Design the emergency stop key on top of a robotic mower: large, red, found without looking. Datum is its hinge axis; y runs rearward.

The hinge is two pairs of ribs with 5.3 mm bores, centred at x = ±64, 5.4 mm clear between the ribs of a pair. They are split at the axis: the lower halves stand on the shell, the upper halves hang from a cover that hides the hinge. Its rear wall at y = 34 is open up to 2.5 mm above the axis, and that edge is the key's upper stop. The pocket behind has half-widths, at the axis' height, of 83.4 at y = 35, 80.3 at 71, 62.4 at 83 and 31.3 at 91, and ends at 92; its floor is 7 mm below the axis. Stay below 25 mm above it.

Two switches at x = ±8, y = 46 have plungers reaching 4.2 mm above the axis. They open after 0.8 mm and bottom at 2.1. Two 8.2 mm springs at x = ±30, y = 68 push up from the floor with 4 N each at 21 mm length. The key swings 2.5 degrees, down to four ribs under its rim. Sun, rain; 30,000 a year.

Both switches must open wherever the hand lands, so one stiff cap covers the whole pocket and a single rib presses both plungers. At 46 mm from the hinge, 2.5 degrees give 2.0 mm. The rib starts 0.4 mm above the plungers and presses them in by 1.6 mm: twice what they need, and 0.5 mm short of their end. A slap ends on the pocket's ribs under the rim.

The cap is 166 mm wide, hollow, with walls of 2.2 mm at the rim, 2.5 mm on top and up to 3 mm on the slopes, moulded in ASA that is red all through. Two arms, 4 mm wide and 5 mm high, pass under the cover's rear wall and end in 5 mm pins that reach through both ribs of each hinge. The arms' tops meet the wall's edge as upper stop. The mould parts through the pins, so they need no slides.

Bosses with 6 mm pegs seat the springs. At the rear edge the key starts to move at about 6 N.

The model, in FreeCAD:

```python
"""Stop key, placed as in the mower: its hinge axis lies at y = 262, z = 242; y runs rearward, z up."""

import math
import FreeCAD as App
import Part
from FreeCAD import Vector

SIDES = (1, -1)
THIN = 2.5  # covers and fittings
DRAFT = 1  # degrees
ROOT = 1  # radius of inside corners at ribs, bosses and thin walls
POCKET_Z = 235  # floor of the pocket under antenna cover, panel and stop key
KEY = [[(83, 297), (81, 333), (62, 345), (30, 353)], [(62, 298), (60, 333), (48, 342), (26, 349)], [(47, 301), (45, 331), (38, 338), (22, 343)]]
KEY_Z = (251.5, 257, 265)  # levels of those three outlines
KEY_R = [(2, 12, 60, 100), (2, 8, 30, 100), (2, 6, 20, 60)]  # and the radii of their corners
KEY_PIVOT = (262, 242)
KEY_ARM_X = 64
KEY_SPRING = (30, 330)
KEY_SEAT_Z = 256
SWITCH_AT = (8, 308)
SWITCH_FREE = 11.2
SWITCH_GAP = 0.4  # the key comes down 2 there, so it presses them in by 1.6


def blended(points, radii, z):
    """A polygon at a height with a radius of its own at each corner; a short list of radii goes on in its mirror image."""
    points = [Vector(x, y, z) for x, y in points]
    corners = []
    for a, p, b, r in zip([points[-1], *points], points, [*points[1:], points[0]], [*radii, *radii[::-1]]):
        u, v = (p - a).normalize(), (b - p).normalize()
        half = u.getAngle(v) / 2
        middle = p + (v - u).normalize() * (r / math.cos(half) - r)
        corners.append((p - u * (r * math.tan(half)), middle, p + v * (r * math.tan(half))))
    edges = []
    for corner, following in zip(corners, [*corners[1:], corners[0]]):
        edges.append(Part.Arc(*corner).toShape())
        edges.append(Part.LineSegment(corner[2], following[0]).toShape())
    return Part.Wire(edges)


def paired(points):
    """Points of the left side, followed by their mirror images in the opposite order."""
    return [*points, *((-x, y) for x, y in points[::-1])]


def grown(points, by):
    """A counterclockwise polygon with each side moved outward."""
    out = []
    for a, p, b in zip([points[-1], *points], points, [*points[1:], points[0]]):
        u = Vector(p[0] - a[0], p[1] - a[1], 0).normalize()
        v = Vector(b[0] - p[0], b[1] - p[1], 0).normalize()
        out.append((p[0] + by * (u.y + v.y) / (1 + u.dot(v)), p[1] - by * (u.x + v.x) / (1 + u.dot(v))))
    return out


def boss(d, x, y, z0, z1, draft):
    """A round boss or hole from z0 to z1, narrowing on the way by the draft."""
    height = abs(z1 - z0)
    r = d / 2
    return Part.makeCone(r, r - height * math.tan(math.radians(draft)), height, Vector(x, y, z0), Vector(0, 0, math.copysign(1, z1 - z0)))


def rib(length, w, y, z0, z1, draft):
    """A rib along x with round ends, hanging from z0 down to z1 and narrowing on the way by the draft."""
    a, r = (length - w) / 2, w / 2
    tip = r - (z0 - z1) * math.tan(math.radians(draft))
    profile = Part.makePolygon([Vector(-a, y - tip, z1), Vector(-a, y + tip, z1), Vector(-a, y + r, z0), Vector(-a, y - r, z0), Vector(-a, y - tip, z1)])
    middle = Part.Face(profile).extrude(Vector(2 * a, 0, 0))
    ends = []
    for s in SIDES:
        end = Part.makeCone(tip, r, z0 - z1, Vector(s * a, y, z1), Vector(0, 0, 1), 180)
        end.rotate(Vector(s * a, y, z1), Vector(0, 0, 1), -90 * s)
        ends.append(end)
    return middle.multiFuse(ends).removeSplitter()


def edges_at(shape, z):
    """The edges that lie level at a height."""
    return [edge for edge in shape.Edges if all(abs(v.Z - z) < 1e-3 for v in edge.Vertexes) and abs(edge.CenterOfMass.z - z) < 1e-3]


SWITCH_Z = POCKET_Z


def key_cap(levels):
    """A solid between the key's outlines, each given with its number (a fraction lies between two), how far it is moved in, and its height."""
    plan = lambda k: [(x + (u - x) * (k % 1), y + (v - y) * (k % 1)) for (x, y), (u, v) in zip(KEY[int(k)], KEY[math.ceil(k)])]
    return Part.makeLoft([blended(grown(paired(plan(k)), -by), KEY_R[int(k)], z) for k, by, z in levels], True, True)


pivot_y, pivot_z = KEY_PIVOT
ceiling = KEY_Z[2] - THIN

part = key_cap([(0, 0, pivot_z), (0, 0.3, KEY_Z[0]), (1, 0, KEY_Z[1]), (2, -0.3, KEY_Z[2] - 0.5), (2, 1.2, KEY_Z[2])])
shoulder = [(0, 2.6, KEY_Z[0] - 3.2), (0.02, 2.6, KEY_Z[0] - 2.4), (0.06, 2.6, KEY_Z[0] - 1.7)]  # its inside corner is eased
room = key_cap([(0, 2.2, pivot_z - 1), *shoulder, (1, 2.1, KEY_Z[1] - 2.2), (2, 1.8, ceiling)])
part = part.cut(room.makeFillet(0.6, edges_at(room, ceiling)))

for s in SIDES:
    arm = Part.makeBox(4, KEY[0][0][1] + 2 - pivot_y, 5, Vector(s * KEY_ARM_X - 2, pivot_y, pivot_z - 2.5))
    pin = Part.makeCylinder(2.5, 12)
    pin.Placement = App.Placement(Vector(s * KEY_ARM_X - 6, pivot_y, pivot_z), App.Rotation(Vector(1, 1, 1), 120))
    part = part.fuse(arm).fuse(pin)
part = part.removeSplitter()

# spring seats, and the rib that presses both switches
springs = [(s * KEY_SPRING[0], KEY_SPRING[1]) for s in SIDES]
part = part.multiFuse([boss(12, x, y, KEY_Z[2] - 2, KEY_SEAT_Z, 2) for x, y in springs]).removeSplitter()
roots = [e for e in edges_at(part, ceiling) if any(e.CenterOfMass.distanceToPoint(Vector(x, y, ceiling)) < 0.01 for x, y in springs)]
part = part.makeFillet(ROOT, roots)
for x, y in springs:
    part = part.fuse(boss(6, x, y, KEY_SEAT_Z, KEY_SEAT_Z - 4, 5))
    part = part.cut(boss(3, x, y, KEY_SEAT_Z - 5, ceiling, DRAFT))

rib_length = 2 * SWITCH_AT[0] + 8
part = part.fuse(rib(rib_length, 3.2, SWITCH_AT[1], KEY_Z[2] - 2, SWITCH_Z + SWITCH_FREE + SWITCH_GAP, DRAFT)).removeSplitter()
roots = [e for e in edges_at(part, ceiling) if abs(e.CenterOfMass.x) < rib_length / 2 and abs(e.CenterOfMass.y - SWITCH_AT[1]) < 2]
part = part.makeFillet(ROOT, roots)

result = part
Part.show(result)
```
